Two drone batteries, each 190 x 76 x 63 mm and 1.95 kg, lie side by side on this part, which is needed 100 times a year. It rests on four level supports with upright M4 screws, 152 mm apart across the machine and 120 mm fore and aft; the batteries' common centre is 9 mm behind the middle of these. Under the packs goes a 5 mm foam mat, and round them a 4 mm foam edge with 0.5 mm of play at each side of a pack. The frame above is 82 mm over the supports, with screw ends that hang 2.5 mm below it, and the packs must slide out sideways by hand. Two straps hold them down. A hard landing presses with 115 N. Spray mist gets in.

A shallow pan with flat sides suits laser cutting and bending, which need no special tool for 100 a year. I use 1.5 mm 5052, as it bends without cracking, and anodise it.

The packs with their play and foam need 199 x 162 mm, so the tray is 202 x 165 mm outside. Each side has a lip 11.5 mm high. That is 5 mm above the mat: enough to stop a pack from sliding, yet low enough to lift it over. With floor, mat and pack at 69.5 mm, 10 mm is left under the frame's screw ends for that lift.

The lips stop short of the corners, so each bends freely. The end lips are 130 mm wide.

The four 4.5 mm holes are set 9 mm forward of the tray's centre, which puts the packs where they belong. A 96 x 84 mm window between the supports saves 32 g.

CAD program (FreeCAD, mm):

```python
"""Battery tray."""

import FreeCAD as App
import Part
from FreeCAD import Vector

CLEAR = {3: 3.4, 4: 4.5}
HANGER_SCREW = (76, 60)
TRAY_T = 1.5
TRAY_LIP = 11.5
TRAY_Y = 9
TRAY_END_W = 130
TRAY_NOTCH = 3
LINER_W = 4
PACK_PLAY = 0.5
PACK = (190, 76, 63)
PACK_BAY = (PACK[0] + 2 * PACK_PLAY, 2 * PACK[1] + 4 * PACK_PLAY)
TRAY_L, TRAY_W = (size + 2 * (LINER_W + TRAY_T) for size in PACK_BAY)
BOTH = (1, -1)

HANGER_BOLTS = [(a * HANGER_SCREW[0], b * HANGER_SCREW[1]) for a in BOTH for b in BOTH]
TRAY_WINDOW = (96, 84)


def tray_section(width, length):
    """A channel along X, open at the top."""
    w, t = width / 2, TRAY_T
    points = [(-w, TRAY_LIP), (-w, 0), (w, 0), (w, TRAY_LIP), (w - t, TRAY_LIP), (w - t, t), (t - w, t), (t - w, TRAY_LIP)]
    wire = Part.makePolygon([Vector(-length / 2, y, z) for y, z in points + points[:1]])
    section = Part.Face(wire).extrude(Vector(length, 0, 0))
    for y, z, radius in ((w, 0, 2 * t), (w - t, t, t)):
        edges = [e for e in section.Edges
                 if abs(abs(e.CenterOfMass.y) - y) < 1e-3 and abs(e.CenterOfMass.z - z) < 1e-3]
        section = section.makeFillet(radius, edges)
    return section


TRAY_SIDE_L, TRAY_SCREWS = TRAY_L - 4 * TRAY_T - 2 * TRAY_NOTCH, [(x, y - TRAY_Y) for x, y in HANGER_BOLTS]


def make_battery_tray():
    """A lip on each of its four sides: the packs are lifted in over the end lip, and the straps keep them down behind it."""
    sides = tray_section(TRAY_W, TRAY_SIDE_L)
    ends = tray_section(TRAY_L, TRAY_END_W).rotated(Vector(0, 0, 0), Vector(0, 0, 1), 90)
    tray = sides.fuse(ends).removeSplitter()

    window = Part.makeBox(TRAY_WINDOW[0], TRAY_WINDOW[1], TRAY_T, Vector(-TRAY_WINDOW[0] / 2, -TRAY_WINDOW[1] / 2, 0))
    window = window.makeFillet(12, [e for e in window.Edges if abs(e.Length - TRAY_T) < 1e-3])
    holes = [Part.makeCylinder(CLEAR[4] / 2, TRAY_T + 2, Vector(x, y, -1)) for x, y in TRAY_SCREWS]
    return tray.cut([window] + holes).removeSplitter()


result = make_battery_tray()
Part.show(result)
```
